At the foot of a vertical 3 mm steel spindle, knurled 0.05 mm proud, this gear drives a horizontal axle through an acetal face gear and must turn 1.6 times for each turn of the axle. The face gear has 16 teeth of module 0.8 and 20°, standing between radii 6.4 and 7.8 mm from the axle, which crosses 3.6 mm below the spindle's foot; the tooth tips come to 3.52 mm from the spindle's axis and the gaps end at 5.24 mm. A ceiling lies 4.9 mm above the foot, one tooth may see 17 N when the machine is shoved by hand, the chamber is greased, and the yearly need is 200,000.

16 / 1.6 gives ten teeth of module 0.8. So few teeth would be undercut at the root, so the profile is shifted outward by 0.3 of a module, which thickens the foot. The tips then reach a radius of 5.04 and stay 0.2 clear of the face gear's gaps. The root, at 3.24, clears its tips by 0.28.

The face gear's teeth pass 2.8 to 4.2 above the spindle's foot. A face of 4.5, flush with the foot, covers them and leaves 0.4 under the ceiling. It is also longer than the 1.4 mm in contact, so the rest of each tooth helps to carry the load. 17 N at the tip bends a tooth at about 25 MPa if its whole length shares it; this needs a test. Sharp corners where the teeth meet the root could double that stress, and PA6 is notch-sensitive and a shove is a shock. They are rounded to 0.2, which holds the peak to about one and a half times, or 38 MPa, and ends 0.11 below the face gear's tips.

PA6 runs well on acetal, and the teeth are moulded to size. The 2.94 bore presses on the knurl and leaves 1.8 of wall under the teeth.

The part in CadQuery (millimetres):

```python
"""Pinion. Pressed on the foot of the spindle"""

import math
import cadquery as cq

CROWN_MODULE = 0.8
PRESSURE_ANGLE = 20
BACKLASH = 0.1
PINION_TEETH = 10
PINION_SHIFT = 0.3
PINION_FACE = 4.5
TOOTH_ROOT_R = 0.2  # ends below the face gear's tips
SHAFT_D = 3
PRESS_FIT = 0.06
PRESS_BORE = SHAFT_D - PRESS_FIT


def polar(r, degrees):
    return r * math.cos(math.radians(degrees)), r * math.sin(math.radians(degrees))


def tooth_half_angle(module, teeth, shift, r):
    """Half the angle that an involute tooth takes up at radius r, without backlash."""
    involute = lambda a: math.tan(a) - a
    alpha = math.radians(PRESSURE_ANGLE)
    base = module * teeth / 2 * math.cos(alpha)
    return (math.pi / 2 + 2 * shift * math.tan(alpha)) / teeth + involute(alpha) - involute(math.acos(min(base / r, 1)))


def gear_plan(module, teeth, shift, thinner):
    """A spur gear's outline, with a gap on +x."""
    pitch = module * teeth / 2
    root, tip = pitch + module * (shift - 1.25), pitch + module * (shift + 1)
    start = max(pitch * math.cos(math.radians(PRESSURE_ANGLE)), root + 0.2)
    flank = [(r, math.degrees(tooth_half_angle(module, teeth, shift, r) - thinner / 2 / pitch)) for r in (start, (start + tip) / 2, tip)]
    foot, step = flank[0][1] + 4 / pitch * (start - root), 360 / teeth
    plan = cq.Workplane("XY").moveTo(*polar(root, step / 2 - foot))
    for k in range(teeth):
        middle = (k + 0.5) * step
        rising = [polar(r, middle - a) for r, a in flank]
        falling = [polar(r, middle + a) for r, a in reversed(flank)]
        plan = (
            plan.lineTo(*rising[0])
            .threePointArc(rising[1], rising[2])
            .lineTo(*falling[0])
            .threePointArc(falling[1], falling[2])
            .lineTo(*polar(root, middle + foot))
        )
        if k < teeth - 1:
            plan = plan.lineTo(*polar(root, middle + step - foot))
    return plan.close()


pinion = gear_plan(CROWN_MODULE, PINION_TEETH, PINION_SHIFT, BACKLASH / 2).extrude(PINION_FACE)
corners = pinion.edges("|Z").sort(lambda e: math.hypot(e.Center().x, e.Center().y))
pinion = corners[:2 * PINION_TEETH].fillet(TOOTH_ROOT_R)  # the innermost, two to a tooth
pinion = pinion.cut(cq.Workplane("XY").circle(PRESS_BORE / 2).extrude(PINION_FACE))
pinion = pinion.edges("%CIRCLE").filter(lambda e: e.IsClosed()).chamfer(0.25)

result = pinion
```
